Sunk beside each end of a cart's two rails, this part holds a hydraulic shock absorber with an M33 x 1.5 body, 114 mm long and with a thread lock patch, whose axis runs along the rail 30 mm above the floor of the track's steel channel and 22 mm from the edge of the rail head. The absorber pushes back along its axis with up to 10 kN and must be adjustable lengthwise. A cable duct runs 47 mm from the rail head's edge, the workshop floor lies 60 mm above the channel's floor and nothing may rise above it; 48 are needed a year.

The absorber has a thread along its body, so a block with one M33 x 1.5 hole right through both holds and adjusts it; the patch keeps it from turning by itself.

The block is 45 wide: it touches the rail head, where it can be welded, and stays 2 clear of the duct. The hole keeps at least 5.5 of wall at the sides. At 55 high the block ends 5 below the workshop floor. Its 40 length gives the thread a long grip and a broad foot: 10,000 x 30 / 12,000 = 25 MPa of bending. That is little for S235, which welds well to the channel. It is sawn from bar, drilled and tapped.

The model, in build123d:

```python
"""Track stop.

The origin is the block's middle, with x along the rail: the channel's floor is at z = -27.5 and the rail head's edge at y = 22.5.
ABSORBER_Z counts from the workshop floor.
"""

from collections import namedtuple
from build123d import *

GAUGE = 1750
RAIL_Y = GAUGE / 2
RAIL_W = 40
RAIL_H = 60
LANE_Y = RAIL_Y - 42  # the shock absorber's axis, from the middle of the track
ABSORBER_D = 33
ABSORBER_Z = -30
TRACK_STOP = (40, 45, 55)
TRACK_STOP_Y = RAIL_Y - (RAIL_W + TRACK_STOP[1]) / 2
SUPPLY_THREAD = 25
PITCH = {6: 1, 8: 1.25, 10: 1.5, 12: 1.75, 16: 2, SUPPLY_THREAD: 1.5, ABSORBER_D: 1.5}  # ISO coarse, but for the last two
X = Vector(1, 0, 0)
Z = Vector(0, 0, 1)
LOW = (Align.CENTER, Align.CENTER, Align.MIN)
Holes = namedtuple("Holes", "kind d depth way points")  # kind: "plain", "reamed" or "tapped" right through a wall, or "blind" tapped
TRACK_STOP_HOLES = [Holes("tapped", ABSORBER_D, TRACK_STOP[0], -X, [(TRACK_STOP[0] / 2, LANE_Y - TRACK_STOP_Y, ABSORBER_Z + RAIL_H - TRACK_STOP[2] / 2)])]


def at(point, z_dir=Z, x_dir=None):
    return Plane(origin=point, z_dir=z_dir, x_dir=x_dir).location


def drill(table):
    """Cuts a table of holes into the part that is being built."""
    for kind, d, depth, way, points in table:
        with Locations(*[at(p, way) for p in points]):
            Cylinder(d / 2, depth, align=LOW, mode=Mode.SUBTRACT)
            if kind == "blind":  # the tap drill goes three pitches deeper
                Cylinder((d - PITCH[d]) / 2, depth + 3 * PITCH[d], align=LOW, mode=Mode.SUBTRACT)


def bar(length, w, h, holes=()):
    with BuildPart() as part:
        Box(length, w, h)
        drill(holes)
    return part.part


result = bar(*TRACK_STOP, TRACK_STOP_HOLES)
```
